A vacuum gauge has to stand upright on top of a furnace's end flange. Please design the short port between them.

Measure from the flange's horizontal axis. The flange body is round, 21 mm in radius. It has a socket 20.1 across whose floor lies 15 mm above the axis, with a 16 mm hole on through. The port is welded in there.

The gauge has a KF16 flange and weighs about 0.18 kg. Its clamp is 45 mm across, reaches 6 mm below the joint's face and is closed by a wing bolt, which fingers must reach. The inside sees 0.5 Pa, process gas and alcohol wipes. The joint is opened for cleaning, so its face must stay true after welding. One a machine, 60 a year.

The height is the main choice. I put the KF16 face 50 mm above the axis, so the stub is 35 long. The clamp's underside is then at 44, which leaves 23 mm over the flange body for fingers and wing bolt. It also keeps the sealing face well away from the heat of the weld.

The tube is 20 outside, to slip into the socket, and 16 inside, to carry the flange's hole on without a step. Its 2 mm wall has almost nothing to bear from the vacuum.

The rim follows the standard: 30 across and 3 thick, with a 15° back for the clamp and a 17.2 recess for the centring ring. I turn rim and tube from one bar of 304, so there is no seam behind the seal.

The part in OpenSCAD (millimetres):

```openscad
// Gauge stub.

$fn = 96;

eps = 0.01;

port_floor = 15;
gauge_port = 50;

// KF16 flange: rim, recess, tube, bore
rim = 30;
recess = 17.2;
tube = 20;
bore = 16;
kf_rim = 3;
kf_recess = 2.5;
kf_slope = tan(15);

// A KF flange with its face at z = 0, looking up, and its tube behind.
module kf_port(length) {
    back = kf_rim + kf_slope * (rim - tube) / 2;
    difference() {
        rotate_extrude()
            polygon([
                [0, 0],
                [rim / 2, 0],
                [rim / 2, -kf_rim],
                [tube / 2, -back],
                [tube / 2, -length],
                [0, -length]
            ]);
        translate([0, 0, -length - eps])
            cylinder(d = bore, h = length + 2 * eps);
        translate([0, 0, -kf_recess])
            cylinder(d = recess, h = kf_recess + eps);
    }
}

kf_port(gauge_port - port_floor);
```
